The cables for a robot's wrist motors enter the forearm from behind, through a hollow spindle with a 52 mm bore. They must unplug there, so that the forearm can be exchanged. Please design the piece that carries the four connectors and leads the bundle in.

Datum: the spindle's axis and the rear cover plate. The plate has two M5 threads 54 mm below the axis, one 52 mm to the right and one 24 mm to the left. The 16 mm bundle must be tied 147 mm behind the plate, 14 mm below the axis, because it needs that length to twist by 200 degrees each way.

The connectors are feed-through sockets with M16 threads and 24 mm collars. Feed cables come from below, in front of them. A motor with its plugs fills the space from 33 mm to the left, 66 mm below the axis and lower. A cover lies 129 mm below the axis.

Allow for a 100 N pull on the bundle. 1,500 a year.

The tie point and the sockets both lie far behind the plate, so I hang them on one folded strip of 4 mm S355, cut by laser and powder coated.

The foot is screwed to the plate. Above it, a tongue 59 mm wide runs back just under the bundle, with two tie slots 147 mm behind the plate. A window of 35 by 103 mm lightens it and leaves a 12 mm strip on each side. A 100 N pull, 123 mm from the window's near end, makes 12.3 N m there, or 192 MPa in the two strips. In 3 mm sheet it would be 342, almost at yield.

At the rear, an apron folds down and carries the sockets in 16.2 mm holes. They are staggered 26 mm apart, so their 24 mm collars clear. The apron widens to the right, because the motor's plugs need the left, and ends 12 mm above the cover. Feed cables plug in from the front and the forearm's from behind.

The part in CadQuery (millimetres):

```python
"""Wire guide. Carries the sockets at which the forearm's harness parts from the arm's, and leads it into the hollow spindle.

x points forward, y to the left and z up. The spindle's axis lies at y = 0, z = 250, and the plate's rear face at x = 87.
"""

from math import sqrt
import cadquery as cq

BRACKET = 4
CLEAR = {3: 3.4, 4: 4.5, 5: 5.5, 6: 6.6, 8: 9, 10: 11, 12: 13.5, 16: 18}
REAR_PLATE_X = 87


def panel(x, corners, d, holes):
    """An upright flat from x forward, through corners (y, z) or (y, z, radius), with holes of diameter d."""
    flat = (
        cq.Workplane("YZ", origin=(x, 0, 0))
        .polyline([corner[:2] for corner in corners]).close()
        .pushPoints(holes).circle(d / 2)
        .extrude(BRACKET)
    )
    for y, z, *radius in corners:
        if radius:
            flat = flat.edges("|X").edges(cq.selectors.NearestToPointSelector((x + BRACKET / 2, y, z))).fillet(radius[0])
    return flat


GUIDE_SCREWS = [(REAR_PLATE_X, y, 196) for y in (-52, 24)]

GUIDE_TIE, GUIDE_Y, GUIDE_REAR = (-60, 0, 236), (-43, 16), -80
WRIST_SOCKETS = {f"{axis} {line}": (GUIDE_REAR, y + aside, z) for axis, y in (("J5", -34), ("J6", 2)) for line, aside, z in (("power", 0, 166), ("encoder", -18, 147))}

(right, left), knee, length = GUIDE_Y, GUIDE_TIE[2] - 16, REAR_PLATE_X - GUIDE_REAR - 4 * BRACKET
width = left - right

foot = panel(
    REAR_PLATE_X - BRACKET,
    [(right - 17, 187, 4), (left + 16, 187, 4), (left + 16, 205, 4), (left, 208, 3), (left, knee), (right, knee), (right, 208, 3), (right - 17, 205, 4)],
    CLEAR[5],
    [(y, z) for _, y, z in GUIDE_SCREWS],
)

# The tongue with the bends at both its ends
inner, outer = BRACKET, 2 * BRACKET
front, rear = REAR_PLATE_X - outer, GUIDE_REAR + outer
c = sqrt(0.5)
tongue = (
    cq.Workplane("XZ", origin=(0, left, 0))
    .moveTo(front + outer, knee)
    .threePointArc((front + outer * c, knee + outer * c), (front, knee + outer))
    .lineTo(rear, knee + outer)
    .threePointArc((rear - outer * c, knee + outer * c), (rear - outer, knee))
    .lineTo(rear - inner, knee)
    .threePointArc((rear - inner * c, knee + inner * c), (rear, knee + inner))
    .lineTo(front, knee + inner)
    .threePointArc((front + inner * c, knee + inner * c), (front + inner, knee))
    .close()
    .extrude(width)
)

# Two slots for a cable tie round a bundle that runs along the tongue
tie_slots = (
    cq.Workplane("XY", origin=(GUIDE_TIE[0], GUIDE_TIE[1], knee + inner))
    .rarray(1, 16, 1, 2)
    .rect(10, 4)
    .extrude(BRACKET)
    .edges("|Z").fillet(1)
)
window = (
    cq.Workplane("XY", origin=(rear + 32, right + 12, knee + inner))
    .rect(length - 48, width - 24, centered=False)
    .extrude(BRACKET)
    .edges("|Z").fillet(6)
)
tongue = tongue.cut(tie_slots).cut(window)

apron = panel(
    GUIDE_REAR,
    [(right, knee), (left, knee), (left, knee - 87, 5), (right - 23, knee - 87, 5), (right - 23, knee - 60, 5), (right - 5, knee - 42, 5), (right, knee - 20, 5)],
    16.2,
    [(y, z) for _, y, z in WRIST_SOCKETS.values()],
)

result = foot.union(tongue).union(apron)
```
